This piece frames the right-hand safety screen of a robot cell. Heights z are from the floor, y from the middle of the cell's depth (rear positive), x from the middle of its width.

- The deck below lies at z 1,033 where y is -480, and rises 15° to the rear. A cap plate lies on top at z 2,103.
- A smoked pane is bonded outside, its inner face at x 460, y ±388.5.
- Two upright tubes, 40 mm along y, stand behind at y ±369.
- Past y ±390 the cell's corners draw in, 27 mm over 90.
- At the rear it meets a screen frame with its face at y 473: M6 screws at x 403, z 1,440, 1,875 and 2,037.
- A 300 mm square hatch in the pane, centred at y 195, z 1,508, needs M4 fixings at y 333, z 1,392 and 1,624, each good for 160 N inward.
- Pane and hatch weigh 4.4 kg. Coolant mist. 100 a year.

The frame needs a large opening, two bevelled corners and a rear joint, and 100 a year pays for no press tool. One sheet of 2 mm DC01, laser cut, folded and powder coated black, gives all three without corner welds.

The legs are 40 mm wide, like the tubes they are welded to, and leave a 700 mm window. The tubes stand 1 mm further in, to keep off the bends, and show by that much at the window's edge. The header is 148 mm high. The lower edges follow the deck's slope, 1.5 mm above it.

Each side folds by 16.7° to follow the bevel. At the rear a 44 mm lip turns in flat against the other screen, with three 6.6 mm holes. In front an 18 mm lip turns the raw edge inward; it has a 2 x 12 mm slot level with the window's top.

Two lugs, 27 x 30 mm, reach into the window behind the hatch. Their 5.4 mm holes take M4 clinch nuts. At 160 N and a lever of 17 mm the lug bends at 160 x 17 / (30 x 2² / 6) = 136 MPa at its root. That is near the yield of the softest DC01, so it is to be tested.

The model, in build123d:

```python
"""Right frame. Once mirrored, X runs from the middle of the cell's depth to its front (the brief's -y), Y up from the floor (its z), and Z inward from the pane's inner face (its x 460)."""

import math
from collections import namedtuple
from functools import cache
from build123d import *

WIDTH, DEPTH, HEIGHT = 930, 960, 2105
BEVEL_X, BEVEL_Y = 27, 90  # the four upright corners
DECK_FRONT = 1033
SLOPE = 15
X = Vector(1, 0, 0)
PITCH = {3: 0.5, 4: 0.7, 5: 0.8, 6: 1, 8: 1.25, 10: 1.5, 12: 1.5, 16: 2, 18: 1, 20: 1.5, 22: 1.5, 25: 1.5}


def tan(angle):
    return math.tan(math.radians(angle))


def corners(wide, high, at=(0, 0)):
    return [(at[0] + u * wide / 2, at[1] + v * high / 2) for u, v in ((-1, -1), (1, -1), (1, 1), (-1, 1))]


def spots(place, points, z=0):
    return [place * Pos(u, v, z) for u, v in points]


def outline(points, radius=0, holes=(), windows=()):
    """A polygon with rounded corners, less holes (diameter, centres) and windows (width, height, radius, centres)."""
    area = sum(a[0] * b[1] - a[1] * b[0] for a, b in zip(points, [*points[1:], points[0]]))
    with BuildSketch() as shape:
        Polygon(*(points if area > 0 else points[::-1]), align=None)
        if radius:
            fillet(shape.vertices(), radius)
        for d, centres in holes:
            with Locations(*centres):
                Circle(d / 2, mode=Mode.SUBTRACT)
        for wide, high, corner, centres in windows:
            with Locations(*centres):
                RectangleRounded(wide, high, corner, mode=Mode.SUBTRACT)
    return shape.sketch


def turned(profile, blend=0):
    """A body of revolution about Z from points (radius, z); blend rounds its corners, but for the lowest."""
    with BuildPart() as piece:
        with BuildSketch(Plane.XZ) as half:
            add(outline(profile))
            if blend:
                fillet([corner for corner in half.vertices() if corner.X > 0.1 and corner.Y > profile[0][1] + 0.1], blend)
        revolve(axis=Axis.Z)
    return piece.part


def rod(d, low, high, bore=0):
    return turned([(bore / 2, low), (d / 2, low), (d / 2, high), (bore / 2, high)])


@cache
def cutter(kind, size, depth, lead):
    if kind == "pocket":
        with BuildPart() as room:
            with BuildSketch():
                RectangleRounded(*size)
            extrude(amount=-depth)
        return room.part
    r = size / 2
    if kind == "back":
        return rod(size, -depth - lead, -depth)
    if kind == "dimple":
        return turned([(0, 0), (r, 0), (r, -depth), (0, -depth - r * tan(31))])
    if kind in ("bore", "fit", "drill"):
        return turned([(0, 0), *([(r + lead, 0), (r, -lead)] if lead else [(r, 0)]), (r, -depth), (0, -depth - r * tan(20) * (kind == "drill"))])
    core, deep = pilot(kind, size, depth)
    return turned([(0, 0), (r, 0), (r, -depth), (core / 2, -depth), (core / 2, -deep), (0, -deep - core / 2 * tan(20))])


def pilot(kind, size, depth):
    """Diameter and depth of the hole that is drilled for a tap or a reamer."""
    return (round(size - PITCH[size], 2), depth + 2.5 * PITCH[size]) if kind == "tap" else (size - 0.2, depth + 0.6)


def machine(cuts):
    """Takes the features out of the part that is being built."""
    for cut in cuts:
        add([place * cutter(cut.kind, cut.size, cut.depth, cut.lead) for place in spots(cut.plane.location, cut.points)], mode=Mode.SUBTRACT)


Panel = namedtuple("Panel", "face flanges", defaults=[()])
Flange = namedtuple("Flange", "start end angle panel")
Sheet = namedtuple("Sheet", "thick panel")


def setback(thick, angle):
    return (2 if angle > 0 else 1) * thick * tan(abs(angle) / 2)


def hinge_line(flange):
    """The frame of a flange's edge in its parent, and the edge's length."""
    (x0, y0), (x1, y1) = flange.start, flange.end
    return Pos(x0, y0) * Rot(0, 0, math.degrees(math.atan2(y1 - y0, x1 - x0))), math.hypot(x1 - x0, y1 - y0)


def flat_part(panel, thick, angle=0):
    """What stays flat of a face: its bends and their reliefs are taken off."""
    relief = 2 * thick + 1
    with BuildSketch() as flat:
        add(panel.face)
        if angle:
            Rectangle(10 * HEIGHT, 2 * setback(thick, angle), mode=Mode.SUBTRACT)
        for flange in panel.flanges:
            frame, length = hinge_line(flange)
            with Locations(frame * Pos(length / 2, 0)):
                Rectangle(length + 2 * relief, 2 * setback(thick, flange.angle), mode=Mode.SUBTRACT)
    return flat.sketch


def fold(sheet):
    """Adds a folded sheet to the part that is being built."""
    t, todo = sheet.thick, [(Location(), sheet.panel, 0)]
    while todo:
        place, panel, angle = todo.pop()
        extrude(place * flat_part(panel, t, angle), amount=t, dir=Plane(place).z_dir)
        for flange in panel.flanges:
            frame, length = hinge_line(flange)
            root = place * frame * Pos(0, -setback(t, flange.angle))
            axis = Axis((0, 0, 2 * t if flange.angle > 0 else -t), X if flange.angle > 0 else -X)
            revolve(root * (Plane.XZ * outline(corners(length, t, (length / 2, t / 2)))), axis.located(root), abs(flange.angle))
            todo.append((place * frame * Rot(flange.angle, 0, 0), flange.panel, flange.angle))


def lip(start, end, high, angle=90, holes=(), flanges=()):
    """A plain oblong flange."""
    length = math.dist(start, end)
    return Flange(start, end, angle, Panel(outline(corners(length, high, (length / 2, high / 2)), holes=holes), flanges))


CLEAR = {3: 3.4, 4: 4.5, 5: 5.5, 6: 6.6, 8: 9, 10: 11, 16: 17.5}
CLINCH_HOLE = {4: 5.4, 5: 6.4}
STANDOFF_D = 4.2
HALF_W = WIDTH / 2
HALF_D = DEPTH / 2
SIDE_HALF, WING, WING_ANGLE = HALF_D - BEVEL_Y, math.hypot(BEVEL_X, BEVEL_Y), math.degrees(math.atan2(BEVEL_X, BEVEL_Y))
COS = math.cos(math.radians(SLOPE))


def deck_z(y, under=0):
    """The height of the deck's face at y, or of a plane so far under it."""
    return DECK_FRONT + (y + HALF_D) * tan(SLOPE) - under / COS


def folded(sheet, cuts=()):
    with BuildPart() as piece:
        fold(sheet)
        machine(cuts)
    return piece.part


def mirrored(part):
    with BuildPart() as piece:
        mirror(part, Plane.YZ)
    return piece.part


def wings(top, bottom, front_lip, rear_lip, rear_depth=BEVEL_Y):
    """The two bevels of a side wall; top and bottom give its height at y. The lips turn in across the front and the rear."""
    flanges = []
    for side, deep, high in ((-1, BEVEL_Y, front_lip), (1, rear_depth, rear_lip)):
        near, far, long = side * SIDE_HALF, side * (SIDE_HALF + deep), WING * deep / BEVEL_Y
        first, last = (top, bottom) if side > 0 else (bottom, top)
        u = lambda z: side * (first(near) - z)
        edge = (u(first(far)), long), (u(last(far)), long)
        turn_in = [lip(*edge, high, 90 - WING_ANGLE)] if high else []
        flanges.append(Flange((near, first(near)), (near, last(near)), WING_ANGLE, Panel(outline([(0, 0), (u(last(near)), 0), edge[1], edge[0]]), turn_in)))
    return flanges


SCREEN_T, PANE_T, WINDOW_TOP, WINDOW_HALF = 2, 5, 1955, 350
SCREEN_X, SCREEN_TOP, SCREEN_GAP = HALF_W - PANE_T, HEIGHT - SCREEN_T, 1.5
REAR_SCREEN_Y = HALF_D - PANE_T
CORNER_SCREWS = (1440, 1875, 2037)
CORNER_X = 403
LIGHT_Z = 2078
LIGHT_HOLES = ((-45, 0), (45, 0))
LIGHT_AT = (294, LIGHT_Z)
HATCH_AT = (195, 1508)
HATCH = 300
HATCH_EDGE = 12
HATCH_TAB = (48, 30)
HATCH_ROWS = [HATCH_AT[1] + v for v in (-116, 116)]
TAB_SCREWS, LUG_SCREWS = [[(HATCH_AT[0] + side * (HATCH / 2 - HATCH_EDGE), z) for z in HATCH_ROWS] for side in (-1, 1)]
FRONT_LIP, SEAM = 18, (2, 12)


def screen_low(y):
    return deck_z(y) + SCREEN_GAP


def screen_frame_sheet(light):
    """The left frame has the light, the right one the hatch."""
    lugs = [(y, z + v * HATCH_TAB[1] / 2) for tip, z in LUG_SCREWS[::-1] for y, v in ((WINDOW_HALF, 1), (tip - 10, 1), (tip - 10, -1), (WINDOW_HALF, -1)) if not light]
    portal = [(-SIDE_HALF, screen_low(-SIDE_HALF)), (-WINDOW_HALF, screen_low(-WINDOW_HALF)), (-WINDOW_HALF, WINDOW_TOP), (WINDOW_HALF, WINDOW_TOP), *lugs,
              (WINDOW_HALF, screen_low(WINDOW_HALF)), (SIDE_HALF, screen_low(SIDE_HALF)), (SIDE_HALF, SCREEN_TOP), (-SIDE_HALF, SCREEN_TOP)]
    deep = REAR_SCREEN_Y - SCREEN_T - SIDE_HALF
    front, rear = wings(lambda y: SCREEN_TOP, screen_low, FRONT_LIP, 44, deep)
    edge = front.panel.flanges[0]
    long, (wide, cut) = math.dist(edge.start, edge.end), SEAM
    seamed = outline(corners(long, FRONT_LIP, (long / 2, FRONT_LIP / 2)), windows=[(wide, 2 * cut, 0.5, [(long - SCREEN_TOP + WINDOW_TOP, FRONT_LIP)])])
    front = front._replace(panel=front.panel._replace(flanges=[edge._replace(panel=Panel(seamed))]))
    edge = rear.panel.flanges[0]
    holes = [(SCREEN_TOP - z, SCREEN_X - BEVEL_X * deep / BEVEL_Y - CORNER_X) for z in CORNER_SCREWS]
    rear = rear._replace(panel=rear.panel._replace(flanges=[lip(edge.start, edge.end, 44, edge.angle, [(CLEAR[6], holes)])]))
    openings = ([(STANDOFF_D, [(LIGHT_AT[0] + u, LIGHT_Z) for u, _ in LIGHT_HOLES])], [(76, 12, 3, [LIGHT_AT])]) if light else ([(CLINCH_HOLE[4], LUG_SCREWS)], [])
    return Sheet(SCREEN_T, Panel(outline(portal, 0, *openings), [front, rear]))


@cache
def make_right_frame():
    return mirrored(folded(screen_frame_sheet(False)))


result = make_right_frame()
```
